One piece has to turn a piston's 7.2 mm stroke into equal radial travel of three gripper jaws, 120° apart, both ways. Heights are from its lower end with the jaws closed: a 13.97 mm guide bore with a rod seal surrounds it from 10 to 22, and the piston is clamped to its end by an M6 screw that reaches 14 mm in. Each jaw has a T-slot that leans 40° inward from upright, 12 mm wide and 3 deep behind 3 mm lips with a 5.4 mm opening, its outer face 14.8 mm from the axis at height 25.7. It goes in from above through a star of 10.8 mm arms and a 15.5 mm centre, and may not pass height 32.8 when closed. The jaws are slid in afterwards from outside while it is held raised, and are then drawn in by it. The pull reaches 1,270 N; 1,000 a year, greased.

Rod and hooks in one piece leave no joint between the seal and the jaws. The blank is turned from 16MnCr5 bar, its head is milled to a star, and each hook is cut on an angle plate. Case hardening and grinding give the hooks and the rod their wear surface.

The stem is 13.94 mm, 0.03 under its bore, with a grinding relief below the head. Its lower end is tapered so that it passes the seal unharmed.

Three arms 10 mm wide, with 6.5 mm fillets between them, pass the star opening. The head is 9.3 mm high and stays 1 mm under its limit. Each hook is 2.96 mm thick on a 5 mm web, which leaves 0.04 mm of play in the jaw's slot.

A shallow vee, 1 mm high, across each arm's underside gives the hook a lead-in. When the raised wedge is pushed down, it picks up the jaws' blunt lips and draws them in.

The model, in FreeCAD:

```python
"""Wedge."""

import FreeCAD as App
import Part
from FreeCAD import Vector
from math import cos, radians, sin, sqrt, tan

JAW_ANGLES = (0, 120, 240)
EDGE = 0.3  # broken edges and lead-ins
HOOK_ANGLE = 40  # from the body's axis
HOOK_RATIO = tan(radians(HOOK_ANGLE))
ROD_D = 14
COAT = 0.03  # hard anodising; half grows outward on each wall, so a slot or bore closes by this much, which comes off its mate
GUIDE_PLAY = 0.03
ROD_PLAY = 0.03
HOOK_PLAY = 0.04
SEAL_LEAD_L, SEAL_LEAD = 1, 0.4  # lead-in that a seal passes
SLOT_Z = 23.2
SLOT_H = 9
CAP_H = 18
CAP_FLOOR = 3
FLANGE_H = SLOT_H - COAT - GUIDE_PLAY
NOSE_X = 3.8
HOOK_X, HOOK_T, LIP_T = NOSE_X + 11, 3, 3  # slanted T-slot: its back at the underside, its depth, its lips
STEM_D, STEM_L = ROD_D - COAT - ROD_PLAY, 22.5
HEAD_D, HEAD_H, ARM_W, ARM_FILLET, WEB_W = 33, 9.3, 10, 6.5, 5
LIP_ROOM = 0.2
LEAD_H, LEAD_ANGLE = 1, 30  # a vee across each arm's underside gives the hook its lead-in
RELIEF_D, RELIEF_W = 13.4, 1.1  # grinding relief
STEM_THREAD = 6
STEM_TAP = 15.5
STEM_DRILL = 17.5
STEM_SEAT_Z = 12.5
HOUSING_AT = CAP_H
JAW_AT = HOUSING_AT + SLOT_Z + (SLOT_H - FLANGE_H) / 2
WEDGE_AT = CAP_FLOOR + STEM_SEAT_Z
HEAD_DROP = JAW_AT - WEDGE_AT - STEM_L  # of the closed wedge's head below the jaws
LEAD_X = HOOK_X - HOOK_T / cos(radians(HOOK_ANGLE)) + (HEAD_DROP - LEAD_H) * HOOK_RATIO
PITCH = {3: 0.5, 4: 0.7, 5: 0.8, 6: 1}  # ISO metric coarse
DRILL_POINT = 140
FAR = 80  # a cut that goes through everything


def polar(r, angle, z=0):
    return Vector(r * cos(radians(angle)), r * sin(radians(angle)), z)


def slanted(r, angle, z, lean):
    """A plane that looks outward and leans toward the axis; its y is up the slope."""
    x_dir = polar(1, angle + 90)
    z_dir = polar(cos(radians(lean)), angle, sin(radians(lean)))
    return App.Placement(polar(r, angle, z), App.Rotation(x_dir, z_dir.cross(x_dir), z_dir, "ZXY"))


def drilled(d, depth):
    """Blind hole up from the origin that ends in the drill's point."""
    point = d / 2 * tan(radians(90 - DRILL_POINT / 2))
    return [Part.makeCylinder(d / 2, depth),
            Part.makeCone(d / 2, 0, point, Vector(0, 0, depth))]


def tapped(d, tap, drill):
    """Blind thread with its core hole and countersunk mouth."""
    return drilled(d - PITCH[d], drill) + [
        Part.makeCylinder(d / 2, tap),
        Part.makeCone(d / 2 + EDGE, d / 2, EDGE),
    ]


# Three arms
fillet_x = (ARM_W / 2 + ARM_FILLET) / tan(radians(60))
valley_r = (ARM_W / 2 + ARM_FILLET) / sin(radians(60)) - ARM_FILLET
end_x = sqrt((HEAD_D / 2) ** 2 - (ARM_W / 2) ** 2)
star = []
for a in JAW_ANGLES:
    right, left = polar(ARM_W / 2, a - 90), polar(ARM_W / 2, a + 90)
    p1 = polar(fillet_x, a, STEM_L) + right
    p2 = polar(end_x, a, STEM_L) + right
    p3 = polar(end_x, a, STEM_L) + left
    p4 = polar(fillet_x, a, STEM_L) + left
    p5 = polar(fillet_x, a + 120, STEM_L) + polar(ARM_W / 2, a + 30)
    star += [
        Part.LineSegment(p1, p2).toShape(),
        Part.Arc(p2, polar(HEAD_D / 2, a, STEM_L), p3).toShape(),
        Part.LineSegment(p3, p4).toShape(),
        Part.Arc(p4, polar(valley_r, a + 60, STEM_L), p5).toShape(),
    ]
wedge = Part.Face(Part.Wire(star)).extrude(Vector(0, 0, HEAD_H))

# Each arm ends in a slanted T-hook with a lead-in
run = 2 * LEAD_H / tan(radians(LEAD_ANGLE))
slot_t = LIP_T + LIP_ROOM
slot_z = HOOK_PLAY / 2 - HOOK_T - slot_t
for a in JAW_ANGLES:
    hook = slanted(HOOK_X, a, JAW_AT - WEDGE_AT, HOOK_ANGLE).toMatrix()
    back = Part.makeBox(FAR, FAR, FAR, Vector(-FAR / 2, -FAR / 2, -HOOK_PLAY / 2))
    wedge = wedge.cut(back.transformed(hook))
    for x in (-ARM_W, WEB_W / 2):
        slot = Part.makeBox(ARM_W - WEB_W / 2, FAR, slot_t, Vector(x, -FAR / 2, slot_z))
        wedge = wedge.cut(slot.transformed(hook))
    vee = [polar(LEAD_X - run, a, STEM_L - LEAD_H),
           polar(LEAD_X + run, a, STEM_L - LEAD_H),
           polar(LEAD_X, a, STEM_L + LEAD_H)]
    lead = Part.Face(Part.makePolygon(vee + vee[:1]))
    lead.translate(polar(ARM_W, a + 90))
    wedge = wedge.cut(lead.extrude(polar(2 * ARM_W, a - 90)))

# Stem, which is the piston rod
wedge = wedge.multiFuse([
    Part.makeCone(STEM_D / 2 - SEAL_LEAD, STEM_D / 2, SEAL_LEAD_L),
    Part.makeCylinder(STEM_D / 2, STEM_L - RELIEF_W - SEAL_LEAD_L, Vector(0, 0, SEAL_LEAD_L)),
    Part.makeCylinder(RELIEF_D / 2, RELIEF_W, Vector(0, 0, STEM_L - RELIEF_W)),
]).removeSplitter()
for hole in tapped(STEM_THREAD, STEM_TAP, STEM_DRILL):
    wedge = wedge.cut(hole)

result = wedge.removeSplitter()
Part.show(result)
```
